The hand-tightened ring of an M8 plug. It screws into a socket with an M8 x 1 inside thread and presses the plug home, turning freely on a nylon core so that the cable does not twist.

Taking the front face as datum: the core's lip, 6.8 mm across, lies directly ahead and takes the push. The core is 6.1 mm across for the first 5 mm and 6.0 mm behind. At 11.9 mm a rubber ring, 6 mm bore and 1 mm cord, presses on the rear face as a brake. The sleeve goes on from behind, before the cable is fitted.

Oily fingers apply up to 0.4 Nm. Neighbouring plugs leave 11 mm across. Coolant, IP68 surroundings, 500,000 a year.

Free-cutting brass C360, turned from bar: it machines fast, runs well on nylon or PBT and, nickel plated, stands coolant. Turning, knurling, reaming, threading and parting all happen in one chucking.

The 6.2 mm bore clears the dry core by 0.1 to 0.2 mm. Soaked in coolant, nylon grows by 2 to 3 %: the core's 6.1 mm front then reaches 6.22 to 6.28 mm, up to 0.08 mm more than the bore, and the sleeve drags instead of turning freely. So the core's designer is asked to mould it in PBT instead of nylon, at the same sizes: PBT grows by about 0.2 %, to 6.11 mm, and leaves 0.09 mm of play. The core must change before the sleeve is made: on nylon it fails in coolant. The bore also leaves a front face wide enough to push on the 6.8 mm lip, a ring of 0.3 mm. The price is thin metal: M8 x 1 has a root of about 6.8 mm, so only 0.3 mm of brass stays under the thread. A sideways knock on the plug is the case to test.

The front 5.4 mm carries the thread, with a 0.6 mm chamfer to start it. The rear 6.5 mm is the grip, 9.6 mm across, with bevelled ends and nine rows of 36 diamond dents, 0.09 mm deep, for oily fingers. The length of 11.9 mm fills the space between lip and rubber ring: 0.8 mm is left in front of the plug's body, which squeezes the 1 mm cord by 0.2 mm. Soaked nylon grows lengthwise too. The 12.7 mm from lip to body gain 0.25 to 0.38 mm, the gap opens to 1.05 mm or more, and the ring no longer brakes. A nylon front of 6.0 mm would free the bore, but not cure this. With the core in PBT they gain only 0.03 mm and the ring stays squeezed.

The part in FreeCAD (millimetres):

```python
"""Coupling sleeve. x runs forward from the rear face; the brief's datum, the front face, is at x = SLEEVE_L."""

import math

import FreeCAD as App
import Part
from FreeCAD import Vector

THREAD_D = 8
THREAD_CHAMFER = 0.6
KNURL_D, KNURL_L, KNURL_BEVEL = 9.6, 6.5, 0.8
DIAMONDS, DIAMOND_ROWS, DIAMOND_STEP, DIAMOND_W, DIAMOND_DEPTH = 36, 9, 0.44, 0.7, 0.09
SLEEVE_L = 11.9
SLEEVE_BORE = 6.2  # 0.1 over the core's front, which must be in PBT because soaked nylon would drag


def diamond_wire(r, z):
    return Part.makePolygon([Vector(r, 0, z), Vector(0, r, z), Vector(-r, 0, z), Vector(0, -r, z), Vector(r, 0, z)])


def knurl_diamond():
    height = 1.2 * DIAMOND_DEPTH
    r_bottom = DIAMOND_W / 2 - DIAMOND_DEPTH
    # the flats lean out by 35 degrees, so the corners move out by sqrt(2) times as much
    r_top = r_bottom + math.sqrt(2) * height * math.tan(math.radians(35))
    return Part.makeLoft([diamond_wire(r_bottom, -DIAMOND_DEPTH), diamond_wire(r_top, height - DIAMOND_DEPTH)], True, True)


bore, thread, knurl = SLEEVE_BORE / 2, THREAD_D / 2, KNURL_D / 2
points = [(0, bore), (SLEEVE_L, bore), (SLEEVE_L, thread - THREAD_CHAMFER), (SLEEVE_L - THREAD_CHAMFER, thread),
          (KNURL_L, thread), (KNURL_L - KNURL_BEVEL, knurl), (KNURL_BEVEL, knurl), (0, thread), (0, bore)]
profile = Part.Face(Part.makePolygon([Vector(x, y, 0) for x, y in points]))
sleeve = profile.revolve(Vector(0, 0, 0), Vector(1, 0, 0), 360)

dent = knurl_diamond()
dents = []
for row in range(DIAMOND_ROWS):
    placed = dent.translated(Vector(KNURL_L / 2 + (row - DIAMOND_ROWS // 2) * DIAMOND_STEP, 0, knurl))
    for i in range(DIAMONDS):
        dents.append(placed.rotated(Vector(0, 0, 0), Vector(1, 0, 0), (i + row / 2) * 360 / DIAMONDS))
sleeve = sleeve.cut(dents)

result = sleeve
Part.show(result)
```
